Spray and paint chips must be kept off a robot's drive unit by a cover that comes off with the wheels on, their inner faces 130 mm apart. In y rearward/z up from the axle, two 10 mm plates, 104 over their outer faces, offer a top edge at z 90 from y −43 to 243 and at z 56 from there to 335, with M3 threads at y 145 and 222, and a nose of radius 78 about −43/12; behind, a wall that comes off downward has its rear face at y 343, with M4 threads ±18 across at z 45. In front, a face 72.7 ahead and leaning 3° to the plates, its foot forward, has M4 threads at 0 and ±34 across, 82 down, with room down to 101.5; four screws with 13 mm heads (±33 across, y −43 and 35) must stay in reach, an M16 lifting eye passes through at y −4, and 100 covers a year are needed.

One sheet can close front and top without a joint for water to find. It is 2 mm 5052, which folds well at an inner radius of 3, laser-cut flat with its holes.

The sheet is rolled 150° round the nose at radius 78, so it lies on the plates' edges. A fold of 63° the other way then sets the front apron flat on its leaning face. At the tail it slopes down at 17° and ends in a 20 mm lip behind the wall. That makes three folds and one roll.

At 104 wide it passes between the wheels. The eye and the wall come off first; the cover then draws forward and up, a little steeper than its slope, with its lip between the plates. These stand 84 apart, so the lip is 82 wide. The apron has a slot of 48 x 5.

The sheet stays 104 wide as far as y 335, to cover both plates; tapered to 62, it would bare up to 10 mm inside each. Over the plates' lower edges, at z 56, a gap still stands open on each side, 34 high at y 243 and 7 at y 335. The plates' designer is asked to raise these edges to follow the slope's underside, from z 90 at y 246 down to z 62.9 at y 335. The wall's designer is asked to raise its top, at z 56, to z 62.9 at its front face, bevelled to z 58 at its rear face; else a hole 8 long and up to 7 high stays open over it on each side of the lip. The tail is shut only when both have done so.

Countersunk M3 screws hold the top. Four 14 mm holes let a key and the screw heads through, and the eye has a 17 mm hole.

The model, in OpenSCAD:

```openscad
// Pod cover.

$fn = 180;

WHEEL_D = 300;
CHASSIS_PITCH = 3;               // the front face leans by this to the plates
CLEARANCE_M3 = 3.4;
CLEARANCE_M4 = 4.5;
SUNK_HEAD = 2.24;                // ISO 10642 head, in diameters
POD_IN = 42;                     // faces of a side plate
POD_OUT = 52;
POD_MID = (POD_IN + POD_OUT) / 2;
POD_TOP = 90;
POD_REAR = 335;
TAIL_WALL_T = 8;
NOSE_Y = -43;
NOSE_R = 78;
NOSE_WRAP = 150;
NOSE_FLAT = 4;
COVER_T = 2;
COVER_BEND = 3;
COVER_FOLD = 246;
COVER_SLOPE = 17;
COVER_LIP_W = 82;
COVER_LIP = 20;
COVER_SCREWS_Y = [145, 222];
COVER_TAIL_SCREWS = [[-18, 45], [18, 45]];
REDUCER_SCREW_X = 33;
REDUCER_SCREWS_Y = [-43, 35];
EYE_Y = -4;
YOKE_Z = 48.5;
YOKE_BOTTOM = YOKE_Z - WHEEL_D / 2;
APRON_BOTTOM = YOKE_BOTTOM + 0.5;
APRON_SCREWS = [[-34, -82], [0, -82], [34, -82]];
APRON_SLOT = [48, 5, -94];       // width, height, z
EPS = 0.01;

function turn(v, a) = [v.x * cos(a) - v.y * sin(a), v.x * sin(a) + v.y * cos(a)];
function ahead(a) = [cos(a), sin(a)];
function left(a) = [-sin(a), cos(a)];

// Side view points are (y, z); the throat is in the leaning front face's frame
NOSE_AT = [NOSE_Y, POD_TOP - NOSE_R];
CHIN = NOSE_AT + turn([-NOSE_FLAT, NOSE_R], NOSE_WRAP);
THROAT_R = COVER_BEND + COVER_T;
THROAT_AT = turn(CHIN + turn([0, THROAT_R], NOSE_WRAP), CHASSIS_PITCH);
APRON_Y = THROAT_AT.x + THROAT_R;

// From the lip behind the tail wall, over the top and round the nose, to the apron
slope = (POD_REAR + TAIL_WALL_T - COVER_FOLD - COVER_BEND) / cos(COVER_SLOPE);
lip_top = POD_TOP - COVER_BEND - slope * sin(COVER_SLOPE);
cover_start = [POD_REAR + TAIL_WALL_T + COVER_T, lip_top - COVER_LIP];
cover_moves = [
    COVER_LIP,
    [90 - COVER_SLOPE, COVER_BEND],
    slope,
    [COVER_SLOPE, COVER_BEND],
    COVER_FOLD - NOSE_Y,
    [NOSE_WRAP, NOSE_R],
    NOSE_FLAT,
    [90 - NOSE_WRAP - CHASSIS_PITCH, COVER_BEND],
    THROAT_AT.y - APRON_BOTTOM
];
top = POD_TOP + COVER_T;

// Points along the right face of bent sheet, each with its heading
function stations(at, way, moves, t, k = 0) =
    k == len(moves) ? [[at, way]] :
    is_num(moves[k]) ?
        concat([[at, way]], stations(at + ahead(way) * moves[k], way, moves, t, k + 1)) :
    let (
        angle = moves[k][0],
        r = moves[k][1],
        arm = angle > 0 ? r + t : -r,
        centre = at + left(way) * arm,
        n = ceil(abs(angle) * $fn / 360)
    )
    concat(
        [for (i = [0 : n - 1]) let (a = way + angle * i / n) [centre - left(a) * arm, a]],
        stations(centre - left(way + angle) * arm, way + angle, moves, t, k + 1)
    );

// The side view (y, z) of bent sheet. It lies to the left of a run of flats (a length)
// and bends (angle to the left, inner radius).
module strip(start, way, moves, t) {
    run = stations(start, way, moves, t);
    polygon(concat(
        [for (s = run) s[0]],
        [for (i = [len(run) - 1 : -1 : 0]) run[i][0] + left(run[i][1]) * t]
    ));
}

// Holes go down from z = 0
module drill(d, depth) {
    translate([0, 0, -depth - EPS])
        cylinder(d = d, h = depth + 2 * EPS);
}

module countersink(m, clearance, depth) {
    head = SUNK_HEAD * m;
    sunk = (head - clearance) / 2;
    drill(clearance, depth);
    translate([0, 0, -sunk])
        cylinder(d1 = clearance, d2 = head, h = sunk);
    cylinder(d = head, h = EPS);
}

// A place on the leaning front face, z pointing forwards
module on_keel(x, y, z) {
    rotate([-CHASSIS_PITCH, 0, 0])
        translate([x, y, z])
            rotate([90, 0, 0])
                children();
}

difference() {
    rotate([90, 0, 90])
        linear_extrude(2 * POD_OUT, center = true)
            strip(cover_start, 90, cover_moves, COVER_T);

    // Full width as far as the plates reach; behind them the lip is narrower, to draw out between them
    for (s = [0, 1])
        mirror([s, 0, 0])
            translate([COVER_LIP_W / 2, POD_REAR, 0])
                cube([POD_OUT - COVER_LIP_W / 2 + EPS, 20, top]);

    for (s = [-1, 1], y = COVER_SCREWS_Y)
        translate([s * POD_MID, y, top])
            countersink(3, CLEARANCE_M3, COVER_T);

    for (s = [-1, 1], y = REDUCER_SCREWS_Y)
        translate([s * REDUCER_SCREW_X, y, top])
            drill(14, COVER_T + 1);

    translate([0, EYE_Y, top])
        drill(17, COVER_T);

    for (p = COVER_TAIL_SCREWS)
        translate([p.x, POD_REAR + TAIL_WALL_T + COVER_T, p.y])
            rotate([-90, 0, 0])
                drill(CLEARANCE_M4, COVER_T);

    for (p = APRON_SCREWS)
        on_keel(p.x, APRON_Y - COVER_T, p.y)
            drill(CLEARANCE_M4, COVER_T);

    on_keel(0, APRON_Y, APRON_SLOT.z)
        cube([APRON_SLOT.x, APRON_SLOT.y, 2 * (COVER_T + 1)], center = true);
}
```
